A lid keeps the dirt of an instrument's drives away from the wafer above it. Measure from the lid's centre. It lies on two side panels with M3 threads at x −101, 0 and 101, y ±72, and their outer faces are at y ±75. End covers begin at x ±113.2 and stand 0.8 mm above the panels' tops. Through the lid, on y 0, a column 8 wide travels between x −132 and −9, and a lens and a small screw head on the same slide reach x 37.6. The column carries a head 26 wide, which must stay in place when the lid comes off. A 14 mm hub moves with its axis between x 78 and 98 on y 0. Fixed 6 mm pins stand at (54, 0) and (108.5, ±35.5). Hub and pins can be removed first. Arms support the lid at x −113 and −45, from y ±15 outward. Close below the lid, a steel band shuts the column's slot where the wafer lies over it, and a fan draws air in through every opening. The frame is earthed through its joints. Build 200 yearly.

The head is wider than any slot its column needs, so the lid can't lift straight off. I let the column's slot run out through the left edge. With the right end cover, hub and pins removed, the lid slides to the right past the column.

Flat steel of 0.8 mm finishes flush with the end covers. It is cut by laser with no bends, and nickel-plated to conduct. The outline is 226 x 150 mm, which leaves 0.2 mm at each end.

The column's slot is 10 wide, 1 mm clear on either side, and closes at x 39. From there rightward the sheet ties the two halves together, with 11.7 mm before the first pin hole. The left part is split, which is why it needs the arms beside the slot. The hub's slot is 16 wide and 36 long, again 1 mm clear. The pin holes are 6.6 mm.

The model, in build123d:

```python
"""Top cover. It lies between the end covers. Its slot is open at one end, so that it comes off with the head in place, once chuck and wafer pins are out."""

import math
from build123d import *

SIDES = (-1, 1)
CLEAR = {2: 2.2, 2.5: 2.7, 3: 3.4, 4: 4.5}
DEPTH = 150
SHEET = 0.8
PANEL_T, PANEL_FACE = 6, 226
PANEL_SCREW_X = (-101, 0, 101)
COVER_CORNER, COVER_GAP, SLOT_R = 0.5, 1, 2
CHUCK_X = 88
SHIFT_TRAVEL = (-10, 10)
HEAD_TRAVEL = (-101, 10)
CHUCK_HUB = 14
PIN_CIRCLE = 41
PIN_ANGLES = (60, 300)
PIN_HOLE = 6.6
MIDDLE_PIN_X = 54  # this pin stands on y 0, the other two on the circle about the hub's middle position
LIGHT_X = 5
COLUMN_X = -25
COLUMN_L = 12
HEAD_SLOT_W = 10
HOOD_L = 46
HOOD_NOSE = LIGHT_X + HOOD_L / 2


def circle(radius, angles, x=0, y=0):
    return [(x + radius * math.cos(math.radians(a)), y + radius * math.sin(math.radians(a))) for a in angles]


PIN_POSTS = circle(PIN_CIRCLE, PIN_ANGLES, CHUCK_X)
PINS = [*PIN_POSTS, (MIDDLE_PIN_X, 0)]
TOP_SCREWS = [(x, s * (DEPTH - PANEL_T) / 2) for s in SIDES for x in PANEL_SCREW_X]


def head_slot(mode=Mode.ADD):  # for the head's column and lens
    left, right = COLUMN_X - COLUMN_L / 2 + HEAD_TRAVEL[0], HOOD_NOSE + HEAD_TRAVEL[1]
    with Locations(((left + right) / 2, 0)):
        RectangleRounded(right - left + 2 * COVER_GAP, HEAD_SLOT_W, SLOT_R, mode=mode)


with BuildPart() as cover:
    with BuildSketch():
        RectangleRounded(PANEL_FACE, DEPTH, COVER_CORNER)
        with Locations(*TOP_SCREWS):
            Circle(CLEAR[3] / 2, mode=Mode.SUBTRACT)
        head_slot(Mode.SUBTRACT)
        with Locations((CHUCK_X, 0)):  # for the chuck's hub: the chuck, 40 across, roofs it at mid-travel and leaves 8 open at either end
            SlotCenterToCenter(SHIFT_TRAVEL[1] - SHIFT_TRAVEL[0], CHUCK_HUB + 2 * COVER_GAP, mode=Mode.SUBTRACT)
        with Locations(*PINS):
            Circle(PIN_HOLE / 2, mode=Mode.SUBTRACT)
    extrude(amount=SHEET)

result = cover.part
```
